The 380 V switchgear of our air shower lies in a box on its roof, open at the top. Design the cover. It must keep drips and dust off live parts, and come off only with a tool.

The box's hatch is 750 x 760 mm. Round it runs a flat seat, out to 800 x 850 mm. All sizes are centred on the hatch. Eight M4 threads lie in the seat: four at the corners of 770 x 780 mm, and four at the middles of those sides. The tallest device ends 23 mm below the seat.

A sponge tape, 15 wide and 8 mm thick, covers the band from 754 x 764 to 784 x 794 mm. Squeeze it by 25 to 30%, independent of the screws' torque.

Two strap handles stand on top, 450 mm apart across the tunnel, each with a footprint of 154 x 20 mm. An electrician lifts the cover by them. Indoors, 10 to 35 °C, wiped with isopropanol. One per tunnel, 100 a year.

What this cover must do is press a soft tape evenly and shed water. It is a flat sheet of 1.2 mm stainless 304, 794 x 804 mm, laser cut, with its four edges bent down.

The edges are 7 mm deep and stand outside the tape, so drips fall clear of it. They land on the seat and fix the gap at 7 - 1.2 = 5.8 mm. The 8 mm tape is then squeezed by 27% where the edges lie on the seat. The screws stand 12 mm inside the edges, where the sheet alone would have only tape under it. At 1 N m an M4 screw pulls with about 1250 N, of which the tape's push takes about 60 N; the rest would dent the sheet and crush the tape. So a sleeve of stainless tube stands round each screw hole, 5.8 mm long, 8 mm outside and 6 mm inside. It takes the pull to the seat at 57 MPa, and the squeeze doesn't hang on the torque. The sleeves are TIG tacked to the sheet, so that none can drop onto live parts when the cover is lifted. They keep the tape from hugging the screws, so each screw has a sealing washer under its head, faced with EPDM and 10 mm across.

Sixteen screws hold it, 192.5 and 195 mm apart. With only the brief's eight, the edges would span 385 and 390 mm. Soft sponge pushes with about 20 kPa, or 0.3 N per mm of edge, and would lift the edge by about 1 mm between two screws, which leaves a squeeze of some 15% there, not 25%. Under the same push half the span bows only a sixteenth as far: the lift is about 0.1 mm, and the squeeze 26%.

Two things are asked of the neighbours' designers: eight more M4 threads in the box's seat, midway between the brief's eight, and 8 mm holes in the tape for all sixteen sleeves.

The holes are 5.5 mm for M4. That gives 0.75 mm of play each way, so that all sixteen screws find their threads. The middle of the sheet stays plain, and the handles' feet lie flat on it.

The part in CadQuery (millimetres):

```python
"""Gear lid."""

import cadquery as cq

WIDTH = 1240
MODULE = 850
DEPTH = 220  # of a side cabinet
SPAN = WIDTH - 2 * DEPTH  # between the side cabinets
SHEET = 1.2
CLEAR = {3: 3.4, 4: 4.5, 5: 5.5, 6: 6.6, 8: 9}  # ISO 273, medium
TRAY_LIPS = (25, 45)
HATCH = (SPAN - 2 * TRAY_LIPS[0], MODULE - 2 * TRAY_LIPS[1])
LID_LAP = 22
LID_SCREW_LAP = 10
LID_D = 7
SLEEVE = (8, 6)  # outside and inside


def grid(pitch, count=(2, 2), at=(0, 0)):
    return [(at[0] + (i - (count[0] - 1) / 2) * pitch[0], at[1] + (j - (count[1] - 1) / 2) * pitch[1]) for i in range(count[0]) for j in range(count[1])]


def channel(width, depth, length, t=SHEET):
    """A folded channel along y: its web lies on z = 0 and its legs point up."""
    inside = (
        cq.Workplane("XY", origin=(0, 0, t))
        .box(width - 2 * t, length, depth, centered=(True, True, False))
        .edges("|Y and <Z")
        .fillet(t)
    )
    return (
        cq.Workplane("XY")
        .box(width, length, depth, centered=(True, True, False))
        .edges("|Y and <Z")
        .fillet(2 * t)
        .cut(inside)
    )


def pan(width, length, depth, t=SHEET):
    """A sheet on z = 0, folded up on all four sides."""
    corner = 2 * t
    ends = channel(length, depth, width - 2 * corner, t).rotate((0, 0, 0), (0, 0, 1), 90)
    return channel(width, depth, length - 2 * corner, t).union(ends)


def hatch(lap):
    return [side + 2 * lap for side in HATCH]


LID_SCREWS = grid(hatch(LID_SCREW_LAP))
GEAR_LID_SCREWS = grid(hatch(LID_SCREW_LAP), (2, 1)) + grid(hatch(LID_SCREW_LAP), (1, 2))  # the switchgear's lid has these as well
SCREWS_X, SCREWS_Y = hatch(LID_SCREW_LAP)
GEAR_LID_SCREWS += grid((SCREWS_X, SCREWS_Y / 2)) + grid((SCREWS_X / 2, SCREWS_Y))  # and these, midway between the others


def make_roof_lid():
    """Drawn upside down: its top is z = 0, and its edges point to +z. Once fitted, they turn down round the tape, throw off drips and land on the seat."""
    return pan(*hatch(LID_LAP), LID_D).pushPoints(LID_SCREWS).circle(CLEAR[5] / 2).cutThruAll()


def make_sleeves():
    """Tacked round the screw holes. They land on the seat with the edges, and keep the screws' pull off the tape."""
    outside, inside = SLEEVE
    return (
        cq.Workplane("XY", origin=(0, 0, SHEET))
        .pushPoints(LID_SCREWS + GEAR_LID_SCREWS)
        .circle(outside / 2)
        .circle(inside / 2)
        .extrude(LID_D - SHEET)
    )


result = make_roof_lid().pushPoints(GEAR_LID_SCREWS).circle(CLEAR[5] / 2).cutThruAll().union(make_sleeves())
```
